A gearmotor turns the robot's arm shaft through a 17-tooth pinion and a 75-tooth gear of module 1.5. The frame is welded and can't hold their centre distance, so this part must. The datum is the shaft, with x pointing away from the robot's middle and y up.

The gear's hub carries a ball bearing, 42 mm outside and 7 wide. The pinion stands 69 mm away at 110° from x. The motor has a 22 mm nose and three M6 holes on a 32 mm radius, at 60°, 180° and 300°. A second plate, 43 mm away, is tied on by M6 bolts through the first two of these and at (−85, −10), where a frame lug takes the torque.

Tooth force is 1.8 kN, or 2.9 kN stalled. The floor is 77 mm below the shaft. A tray fills the space beyond x = −72 and above y = 5. Two a year.

Since the plate rides on the gear's own hub, only two of its bores set the mesh. They are the bearing's seat and the motor's 22.05 mm pilot, both bored in one holding after the outline is laser cut from 6 mm aluminium 6061.

The seat is 41.98 mm, a light press fit, and 5 mm deep. It leaves a 1 mm lip that stops the bearing.

The gear's teeth reach 57.75 mm from the shaft. The plate's rim goes to 62 mm, so a step's edge meets the rim and not the teeth, with 15 mm still left to the floor. Windows between 7 mm spokes, and three round holes, lighten it.

An arm reaches toward the robot's middle to the lug's pin. At 86 mm from the shaft, 100 N m becomes 1.2 kN there, shared with the second plate. The inner edge stops at x = −64 above the arm to clear the tray.

The part in CadQuery (millimetres):

```python
"""Swing plate. Holds the swing motor. With the pinion plate it rides on the gear's hub, so the mesh owes nothing to the welded frame"""

import math
import cadquery as cq

M6 = 6.6
B6806 = (30, 42, 7, 33.5)
SEAT_TIGHT = 0.02  # N7 seats hold the outer rings
MOTOR_BOLT_R = 32
MOTOR_NOSE_D = 22
SWING_BOLTS_TURN = 60
MODULE = 1.5
GEAR_TEETH = 75
PINION_TEETH = 17
PINION_ANGLE = 110  # where the pinion stands, seen from the shaft
CASE_T = 6
CASE_SEAT, CASE_LIP, CASE_R, CASE_RIM, CASE_EAR, CASE_BOSS_R, CASE_SPOKE, CASE_BACK = 5, 2, 62, 6, 7.5, 25, 7, -64
CASE_WINDOW, CASE_HOLES = 72, ((42, 151, 32), (35, 66, 18), (62, 86, 16))  # lightening: the angle between spokes; radius, angle and size of three holes
TORQUE_AT = (-85, -10)
TORQUE_EYE = 9


def polar(radius, degrees):
    return radius * math.cos(math.radians(degrees)), radius * math.sin(math.radians(degrees))


def wrap(wheels):
    """A closed band round circles (x, y, r), which lie to its left, or to its right if r is negative.
    For each circle: the heading on arrival, the angle turned on it, and the straight run after it."""
    runs = []
    for (x0, y0, r0), (x1, y1, r1) in zip(wheels, wheels[1:] + wheels[:1]):
        far = math.hypot(x1 - x0, y1 - y0)
        runs.append((math.atan2(y1 - y0, x1 - x0) - math.asin((r1 - r0) / far), math.sqrt(far**2 - (r1 - r0) ** 2)))
    return [(runs[k - 1][0], (runs[k][0] - runs[k - 1][0]) * math.copysign(1, r) % math.tau, runs[k][1]) for k, (_, _, r) in enumerate(wheels)]


def on_wheel(wheel, heading):
    x, y, r = wheel
    return x + r * math.sin(heading), y - r * math.cos(heading)


def hull(*circles):
    """The outline of a band round circles (x, y, r), given anticlockwise."""
    outline = cq.Workplane("XY")
    for k, (circle, (heading, turn, _)) in enumerate(zip(circles, wrap(list(circles)))):
        start, middle, end = (on_wheel(circle, heading + turn * t) for t in (0, 0.5, 1))
        outline = outline.lineTo(*start) if k else outline.moveTo(*start)
        outline = outline.threePointArc(middle, end)
    return outline.close()


def motor_bolts(turn):
    """The three fixing holes of a main motor."""
    return [polar(MOTOR_BOLT_R, turn + 120 * k) for k in range(3)]


SIDES = (-1, 1)
PINION_AT = polar(MODULE * (GEAR_TEETH + PINION_TEETH) / 2, PINION_ANGLE)
CASE_BOLTS = [(PINION_AT[0] + x, PINION_AT[1] + y) for x, y in motor_bolts(SWING_BOLTS_TURN)]
TIE_BOLTS = [*CASE_BOLTS[:2], TORQUE_AT]  # these tie the gear case's plates together


def case_plate():
    """A plate of the gear case. Its rim stands beyond the gear's teeth as a skid."""
    root = CASE_SPOKE / 2 / math.sin(math.radians(CASE_WINDOW / 2))
    corners = [polar(CASE_R + CASE_RIM, side * CASE_WINDOW / 2) for side in SIDES]
    wedge = cq.Workplane("XY").polyline([(-root, 0), *[(-root - x, -y) for x, y in corners]]).close().extrude(CASE_T)
    window = (
        cq.Workplane("XY")
        .circle(CASE_R - CASE_RIM)
        .circle(CASE_BOSS_R)
        .extrude(CASE_T)
        .intersect(wedge)
        .edges("|Z")
        .fillet(3)
    )
    # room for tray and battery
    room = (
        cq.Workplane("XY")
        .box(CASE_R, CASE_R, CASE_T, centered=False)
        .translate((CASE_BACK - CASE_R, TORQUE_AT[1] + TORQUE_EYE, 0))
    )

    body = (
        hull((*TORQUE_AT, TORQUE_EYE), (0, 0, CASE_R))
        .extrude(CASE_T)
        .union(
            hull(
                (*CASE_BOLTS[1], CASE_BOLTS[1][0] - CASE_BACK),
                (0, 0, -CASE_BACK - CASE_RIM),
                (*CASE_BOLTS[0], CASE_EAR),
            ).extrude(CASE_T)
        )
        .cut(room)
    )
    for k in (-1, 0, 1):
        body = body.cut(window.rotate((0, 0, 0), (0, 0, 1), PINION_ANGLE + k * CASE_WINDOW))

    body = body.faces(">Z").workplane(origin=(0, 0, CASE_T))
    for radius, angle, d in CASE_HOLES:
        body = body.pushPoints([polar(radius, angle)]).hole(d)
    return body.pushPoints(TIE_BOLTS).hole(M6)


def seat_radius(bearing):
    return (bearing[1] - SEAT_TIGHT) / 2


MOTOR_PILOT_R = MOTOR_NOSE_D / 2 + 0.025

plate = (
    case_plate()
    .faces(">Z")
    .workplane(origin=(0, 0, CASE_T))
    .pushPoints([(0, 0)])
    .cboreHole(B6806[1] - 2 * CASE_LIP, 2 * seat_radius(B6806), CASE_SEAT)
    .pushPoints([PINION_AT])
    .hole(2 * MOTOR_PILOT_R)
    .pushPoints([CASE_BOLTS[2]])
    .hole(M6)
)

result = plate
```
